This is the main shaft of a chain-stitch sewing head, at 2,000 rpm, with 2.4 N m rated and 7.1 N m peak from a motor at its right end. Positions are in mm from its left end.

- 0 to 2.5: a feed crank with an 8 mm groove slides across the end to set the stitch. An M5 screw clamps it and reaches 11.2 into the shaft.
- 3 to 28: eccentric, bore 12, M5 set screw at 7.5.
- 28 to 36 and 54 to 62: 6001 bearings, bore 12.
- 64 to 82: belt pulley, bore 14, M5 set screw at 73.
- From 84: coupling, bore 14, 17 deep, with a 5 x 5 x 12 key from 85 to 97.

Set screws and key lie on one line. Seen from the motor, the crank slides along a direction 32 degrees clockwise from it. Bearing and pulley must be kept apart. Oil mist and lint; 120 a year.

Timing depends on this shaft, so every angle is cut into it. I turn it from C45, 99 mm long, then mill flats, keyway and end.

It is 12 mm across up to the right bearing, and 14 mm from the pulley on. Between them a collar of 16 mm, 2 mm wide, stops the bearing on one side and the pulley on the other. At 7.1 N m the 12 mm part sees 16 x 7,100/(π x 12³) = 21 MPa of shear.

The left end is a tongue 3 mm long and 7.96 mm wide, set at 32 degrees. It slides in the crank's groove with 0.04 mm of play, and fixes the feed's timing at any stitch length. An M5 thread 13 mm deep takes the clamping screw.

Flats 0.5 mm deep give the set screws a seat, and keep their burrs from jamming the bores. The keyway is 3 mm deep. The key's force, 7.1/0.007 = 1,010 N, presses on its straight side, 7 mm long and 2.5 mm deep at the shaft's curve, with about 58 MPa.

The model, in CadQuery:

```python
"""Lower shaft, along x. Its left end is at x = -6, so positions from that end are x + 6; set screws and key are on the +z side."""

import cadquery as cq

PITCH = 0.8  # M5
RUN = 0.04  # play of a running fit, off the shaft
FLAT = 0.5  # depth of a set screw's flat

PILLAR_FLOOR = 57
SHAFT_D = 12
FEED_LEAD = 32
TONGUE_W = 8
TONGUE_X = (-6, -3)
CAM_X = (6, 13)
PULLEY_X = 58
COUPLING_X = (78, 112)

ECCENTRIC_SCREW_X = (TONGUE_X[1] + CAM_X[0]) / 2
LOWER_FLAT = PULLEY_X + 9
KEY_W, KEY_L, KEY_FLOOR = 5, 12, 4

shoulder, end = PILLAR_FLOOR - 1, COUPLING_X[0] + 15
left = cq.Workplane("YZ", origin=(TONGUE_X[0], 0, 0))

shaft = (
    cq.Workplane("XY")
    .polyline([
        (TONGUE_X[0], 0),
        (TONGUE_X[0], SHAFT_D / 2 - 0.5),
        (TONGUE_X[0] + 0.5, SHAFT_D / 2),
        (shoulder, SHAFT_D / 2),
        (shoulder, 8),
        (PULLEY_X, 8),
        (PULLEY_X, 7),
        (end - 0.5, 7),
        (end, 6.5),
        (end, 0),
    ])
    .close()
    .revolve(360, (0, 0, 0), (1, 0, 0))
)

# Strips that lie along the feed crank's throw, either side of the tongue
strip_offset = TONGUE_W / 2 + 2 - RUN / 2
strips = (
    left.transformed(rotate=(0, 0, -FEED_LEAD))
    .pushPoints([(-strip_offset, 0), (strip_offset, 0)])
    .rect(4, 40)
    .extrude(TONGUE_X[1] - TONGUE_X[0])
)

# Flats for the set screws
eccentric_flat = (
    cq.Workplane("XY", origin=(ECCENTRIC_SCREW_X, 0, SHAFT_D / 2 - FLAT))
    .rect(7, 14)
    .extrude(7 - (SHAFT_D / 2 - FLAT))
)
pulley_flat = (
    cq.Workplane("XY", origin=(LOWER_FLAT, 0, 7 - FLAT))
    .rect(8, 14)
    .extrude(FLAT)
)

keyway = (
    cq.Workplane("XY", origin=(COUPLING_X[0] + 1 + KEY_L / 2, 0, KEY_FLOOR))
    .slot2D(KEY_L, KEY_W)
    .extrude(7 - KEY_FLOOR)
)

# Blind thread, drilled three pitches deeper
thread = left.circle(5 / 2).extrude(13)
tap_drill = left.circle((5 - PITCH) / 2).extrude(13 + 3 * PITCH)

result = (
    shaft.cut(strips)
    .cut(eccentric_flat)
    .cut(pulley_flat)
    .cut(keyway)
    .cut(thread)
    .cut(tap_drill)
)
```
